A crawler's rear idler sits in a fork that slides inside a hollow beam. The tensioning screw pushes rearward on an upright post, 130 mm above the idler's axle, and would tip the fork backward. This part must stop that.

- Datum: the idler's axle, x forward, z up.
- It is welded to the post's front face at x 100. The post is 124 mm wide there up to z 99, and 40 mm wide above that.
- The beam's top has its underside at z 102, with a 46 mm wide slot along its middle behind x 192. The beam is 142 mm wide inside.
- Screw thrust: up to 4 kN.
- For fitting the track, the fork slides 90 mm forward. A wheel of 161 mm diameter and 116 mm width turns ahead, its axle 316 mm from the idler's when that is at the datum.
- Greasy mud.
- 600 a year.

The tipping moment is 4 kN × 130 mm. A foot that reaches forward and bears under the beam's top turns it into a plain push. With its tip 185 mm ahead of the axle, it takes 130/185 of the thrust, 2.8 kN.

It is a channel of 5 mm S235, laser cut and folded, 85 mm long and 116 mm wide. Between its bends it bears on 25 mm of beam each side of the slot. Its top runs 0.3 mm below the beam, so it slides until the screw loads it.

The 24 mm legs carry the bending: 2.8 kN × 85 mm gives about 160 MPa at the post. A flat strip of the same sheet would see nearly 500 MPa and bend. Deeper legs would soon meet the wheel ahead, which they pass by just over 7 mm with the fork fully forward.

The part in OpenSCAD (millimetres):

```openscad
/*
Fork shoe. The screw pushes 130 above the axle and would tip the fork; the shoe's tip, 185 ahead of the axle, bears on the beam's top with 0.7 of the thrust.
The origin is on the shoe's top, in the middle of the edge at the post; here x points rearward, and z up.
*/

$fn = 96;

FORK_T = 5;
SHOE_L = 85;
SHOE_W = 116;
SHOE_H = 24;

eps = 0.01;

// Rectangle w wide from bottom to top, with its upper corners rounded to r.
module arch(w, bottom, top, r) {
    hull() {
        for (side = [-1, 1])
            translate([side * (w / 2 - r), top - r])
                circle(r);
        translate([-w / 2, bottom])
            square([w, top - r - bottom]);
    }
}

// Sheet t thick, folded down at both sides with inside bend radii of t.
module fold(w, h, t) {
    difference() {
        arch(w, -h, 0, 2 * t);
        arch(w - 2 * t, -h - eps, -t, t);
    }
}

translate([-SHOE_L, 0, 0])
    rotate([90, 0, 90])
        linear_extrude(SHOE_L)
            fold(SHOE_W, SHOE_H, FORK_T);
```
